We need the input shaft of a robot wrist's bend reducer, 100 a year. It carries a belt pulley at one end and turns the reducer's wave generator. All positions run along the shaft's axis from the wrist's centre.

- Small bearing, 5 × 11 × 5: from 12 to 17. Leave 0.2 mm of end room here.
- Screw heads inside the reducer: M4, 7 mm across, on a 17 mm circle, from 17.4 to 21.4. They stand still while the shaft turns.
- Wave generator, bore 8, with a keyway for a 2 × 2 × 8 key: from 24 to 36.5.
- Bearing 8 × 16 × 5: from 36.5 to 41.5, then a 1.5 mm spacer.
- Pulley, bore 8: from 43 to 52, with an M3 set screw at 47.

Torque peaks at 0.52 N m, and speed at 6000 rpm. The inner half runs in grease.

The 8 mm bores of generator, bearing and pulley set the main diameter, so strength is not the limit: 0.52 N m gives 16 × 520 / (π × 8³) = 5 MPa in plain torsion. I turn the shaft from tempered 42CrMo4 bar, which needs no hardening afterwards, and then mill the keyseat and the flat.

It is 40 mm long. The end journal is 4.99 mm and its shoulder stands at 17.2, which gives the 0.2 mm of end room. Next comes a 6.5 mm neck. The screw heads reach in to a radius of 5 mm, so the neck passes them with 1.75 mm to spare. The 10 mm collar that locates the generator starts only at 22, beyond the heads.

From 24 on, the shaft is 7.99 mm, so that generator, bearing, spacer and pulley slide on from one end. The keyseat is 1.2 mm deep and centred at 30. A flat 0.5 mm deep at 47 takes the set screw, so its burr does not stop the pulley from coming off.

The model, in build123d:

```python
"""Bend shaft."""

import math
from collections import namedtuple
from functools import cache
from build123d import *

DRAFT = 1.5
LEAD_IN = 0.5
END_FLOAT = 0.1
SHAFT_FLOAT = 2 * END_FLOAT  # the end room of a reducer's input shaft between its two bearings
PITCH = {3: 0.5, 4: 0.7, 5: 0.8, 6: 1, 8: 1.25, 10: 1.5, 16: 2}
WAVE_HUB = 9
WAVE_CAM = (15, 21)
PILOT_REACH = 2  # the input shaft's small bearing centres the flexspline, and stands so far into its bore
BEARINGS = {
    "6807": (35, 47, 7), "6806": (30, 42, 7), "6805": (25, 37, 7), "6803": (17, 26, 5), "6810": (50, 65, 7), "6708": (40, 50, 6),
    "688": (8, 16, 5), "685": (5, 11, 5), "628": (8, 24, 8), "CRB305": (30, 41, 5),
}
Motor = namedtuple("Motor", "square length flange pilot circle screw shaft reach plate ears")
MOTOR_80 = Motor(40, 78, 5, 30, 46, 3, 8, 16, 3, (12, 54))
Key = namedtuple("Key", "width height length sunk start")  # parallel keys to DIN 6885; start: from the motor's or the reducer's face
WRIST_KEY = Key(2, 2, 8, 1.2, -4)  # in the mitre gears and the wrist's wave generators; it is placed by its middle
Pulley = namedtuple("Pulley", "teeth pitch bore width hub hub_length screw key bearing", defaults=(None, None))
WRIST_PULLEY = Pulley(24, 3, 8, 8, 0, 0, 3)
SHAFT_FLAT = 0.5
FORE_PAD = 36
WRIST_BELT = 47.5
BEND_FACE = 15
Cut = namedtuple("Cut", "kind up at size top floor")
WAYS = {"+X": (1, 0, 0), "-X": (-1, 0, 0), "+Y": (0, 1, 0), "-Y": (0, -1, 0), "+Z": (0, 0, 1), "-Z": (0, 0, -1)}


def on(up, level, at=(0, 0), turn=0):
    """The place whose z points along up, at that level on its axis and at those coordinates on the two others."""
    point = list(at)
    point.insert("XYZ".index(up[1]), level)
    return Plane(point, (0, 0, 1) if up[1] == "X" else (1, 0, 0), WAYS[up]).location * Rot(0, 0, turn)


def broken(profile):
    """A turned outline (r, z), with each corner (r, z, c) broken by a chamfer c."""
    points = []
    for k, (r, z, *edge) in enumerate(profile):
        for other in (profile[k - 1], profile[(k + 1) % len(profile)]) if edge else ():
            share = edge[0] / math.dist((r, z), other[:2])
            points.append((r + (other[0] - r) * share, z + (other[1] - z) * share))
        if not edge:
            points.append((r, z))
    return points


def turned(profile):
    """An outline (r, z), revolved about z."""
    with BuildPart() as part:
        with BuildSketch(Plane.XZ):
            add(outline(broken(profile)))
        revolve(axis=Axis.Z)
    return part.part


def outline(points, radius=0):
    """A polygon with rounded corners."""
    area = sum(a[0] * b[1] - a[1] * b[0] for a, b in zip(points, [*points[1:], points[0]]))
    with BuildSketch() as sketch:
        Polygon(*(points if area > 0 else points[::-1]), align=None)
        if radius:
            fillet(sketch.vertices(), radius)
    return sketch.sketch


def oblong(width, height, radius, at=(0, 0)):
    with BuildSketch() as sketch:
        with Locations(at):
            RectangleRounded(width, height, radius)
    return sketch.sketch


def drafted(sketch, start, end, edge=0, axis="Y", draft=DRAFT):
    """A sketch drawn along y or z from start to end, narrowing by the draft, with a radius on its far edge."""
    with BuildPart() as part:
        extrude(sketch, abs(end - start), taper=draft)
        if edge:
            fillet(part.faces().sort_by(Axis.Z)[-1].edges(), edge)
    solid = part.part.mirror(Plane.XY) if (end > start) == (axis == "Y") else part.part
    return solid.moved(on("-Y" if axis == "Y" else "+Z", start))


@cache
def cutter(kind, size, depth):
    """The room that one feature leaves, from z = 0 down."""
    if kind in ("face", "pocket"):
        return drafted(oblong(size[0], size[1], size[2] if kind == "pocket" else 1), -depth, 0, axis="Z", draft=0)
    if kind == "keyseat":
        with BuildSketch() as slot:
            SlotOverall(size[1], size[0], rotation=90)
        return drafted(slot.sketch, -depth, 0, axis="Z", draft=0)
    if kind == "spigot":
        r, far = size[0] / 2, size[1] / 2
        return turned([(r - LEAD_IN, 0), (far, 0), (far, -depth), (r, -depth), (r, -LEAD_IN)])
    if kind == "groove":
        return turned([(size[0] / 2, 0), (size[1] / 2 + LEAD_IN, 0), (size[1] / 2, -LEAD_IN), (size[1] / 2, -depth), (size[0] / 2, -depth)])
    r = size / 2
    if kind == "tap":
        core, end = r - PITCH[size] / 2, depth + 2 * PITCH[size]
        return turned([(0, 0), (r, 0), (r, -depth), (core, -depth), (core, -end), (0, -end - core * math.tan(math.radians(20)))])
    if kind == "sink":
        return turned([(0, 0), (r, 0), (0, -r)])
    if kind == "seat":
        return turned([(0, 0), (r + LEAD_IN, 0), (r, -LEAD_IN), (r, -depth), (0, -depth)])
    if kind == "dowel":
        return turned([
            (0, 0), (r, 0), (r, -depth), (r - 0.1, -depth), (r - 0.1, -depth - 1), (0, -depth - 1 - (r - 0.1) * math.tan(math.radians(20)))
        ])
    return turned([(0, 0), (r, 0), (r, -depth), (0, -depth)])


def machine(cuts):
    """Takes the features off the part being built.

    tap and dowel are blind; thread, drill and ream go through; a port is a thread in a profile's core; a seat is a bore that fits.
    """
    for cut in cuts:
        tool = cutter(cut.kind, cut.size, abs(cut.top - cut.floor))
        with Locations(*[on(cut.up, cut.top, at, 90 * (cut.up[1] == "X")) for at in cut.at]):
            add(tool, mode=Mode.SUBTRACT)


CROSS_END, WAVE_KEY = FORE_PAD + MOTOR_80.reach, (WAVE_HUB + WAVE_CAM[1]) / 2
SHAFT_SEAT = (WRIST_PULLEY.bore - 0.01) / 2
PULLEY_FLAT = Cut("pocket", "+X", [(0, WRIST_BELT - 0.5)], (12, 5, 2), WRIST_PULLEY.bore / 2 + 1, WRIST_PULLEY.bore / 2 - SHAFT_FLAT)


def keyway(shaft, middle):
    return Cut("keyseat", "+X", [(0, middle)], (WRIST_KEY.width, WRIST_KEY.length), shaft / 2, shaft / 2 - WRIST_KEY.sunk)


def pilot_end(face, toward):
    """An input shaft's end inside its flexspline, as far as the shoulder of the wave generator."""
    bore, _, width = BEARINGS["685"]
    tip, pilot, neck, collar = PILOT_REACH - width, (bore - 0.01) / 2, 3.25, WAVE_HUB - 2
    shoulder = PILOT_REACH + SHAFT_FLOAT
    edge = [(0, tip), (pilot, tip, 0.3), (pilot, shoulder), (neck, shoulder), (neck, collar), (5, collar), (5, WAVE_HUB), (SHAFT_SEAT, WAVE_HUB)]
    return [(r, face + toward * z, *more) for r, z, *more in edge]


BEND_SHAFT_CUTS = [keyway(WRIST_PULLEY.bore, BEND_FACE + WAVE_KEY), PULLEY_FLAT]


def bend_shaft_profile():
    return [*pilot_end(BEND_FACE, 1), (SHAFT_SEAT, CROSS_END, LEAD_IN), (0, CROSS_END)]


profile = bend_shaft_profile()
cuts = BEND_SHAFT_CUTS

with BuildPart() as part:
    add(turned(profile))
    machine(cuts)

result = part.part
```
